Background: a 400 mm diamond blade is clamped between two flanges on a saw motor's shaft. This is the flange on the motor's side.

Axial sizes count from the motor's front face.
- Shaft: plain steel, 60 mm, with a shoulder at 15 mm.
- Blade: its rear face must lie at 50 mm. The shaft itself centres it.
- Shaft key: 18 mm wide, 29 mm long, standing 4 mm above the shaft.
- Opposite flange: 150 mm across, pressing on the blade only near its rim, from radius 61 mm outward.
- Screw heads stand up to 13 mm from the motor's face, at radii beyond 81 mm.
- Torque: 49 N m steady, 120 N m at peak.
- The blade must run true.
- Water and stone slurry; the flange comes off at times for cleaning.
- 20 flanges a year.

The flange sets the blade's plane, so squareness matters most. Any wobble of the 75 mm rim grows 2.7 times at the blade's 200 mm edge. The blade nut presses the hub's end against the shaft's shoulder, so the rim must lie parallel to that end. I turn the hub's end and the bore in one chucking, then broach the keyway. Last I face the rim on a mandrel, with the hub's end clamped against the mandrel's shoulder. Stainless 304 keeps the flange itself from rusting. The plain steel shaft can still rust and bind in the bore, so its seat is greased each time before the flange goes on, the first time too.

The length is 35 mm, from the shoulder to the blade. The front is relieved by 1 mm inside the rim, so the flange grips the blade on an outer band about 14 mm wide, opposite the other flange's band. Behind the 8 mm rim the body slopes down to a 90 mm hub. That stiffens the rim and saves weight.

An 18 mm keyway runs right through, 4.4 mm deep, and clears the key's top by 0.4 mm. At peak, 120 N m at 30 mm radius is 4 kN. On 29 × 4 mm of key side that makes 34 MPa.

The part in build123d (millimetres):

```python
"""Inner flange. z = 0 is the blade's rear face, 50 mm from the motor's face, and z rises toward the motor."""

from build123d import *

ARBOR_D = 60
ARBOR_KEY_W = 18
ARBOR_KEYWAY = 34.4
FLANGE_D, FLANGE_RIM, INNER_FLANGE_T, OUTER_FLANGE_T = 150, 8, 35, 18


def outline(*corners, on=Plane.XY):
    """A closed sketch through its corners; a third number rounds that corner."""
    with BuildSketch(on) as sketch:
        with BuildLine():
            Polyline(*[c[:2] for c in corners], close=True)
        make_face()
        for x, y, radius in [c for c in corners if len(c) == 3]:
            fillet(sketch.vertices().sort_by_distance((x, y, 0))[0], radius)
    return sketch.sketch


def half(*corners):
    """Half the section of a round piece, as radius and height."""
    return outline(*corners, on=Plane.XZ)


def blade_flange(thickness):
    """Bears on the blade, at z = 0, with its rim only."""
    r, bore = FLANGE_D / 2, ARBOR_D / 2
    revolve(half((bore, 1), (r - 15, 1), (r - 14, 0), (r - 0.5, 0), (r, 0.5), (r, FLANGE_RIM), *[(45, z) for z in sorted({OUTER_FLANGE_T, thickness})],
                 (bore + 1, thickness), (bore, thickness - 1)), Axis.Z)


with BuildPart() as flange:
    blade_flange(INNER_FLANGE_T)
    Box(ARBOR_KEYWAY, ARBOR_KEY_W, INNER_FLANGE_T, align=(Align.MIN, Align.CENTER, Align.MIN), mode=Mode.SUBTRACT)  # DIN 6885, 18 x 11

result = flange.part
```
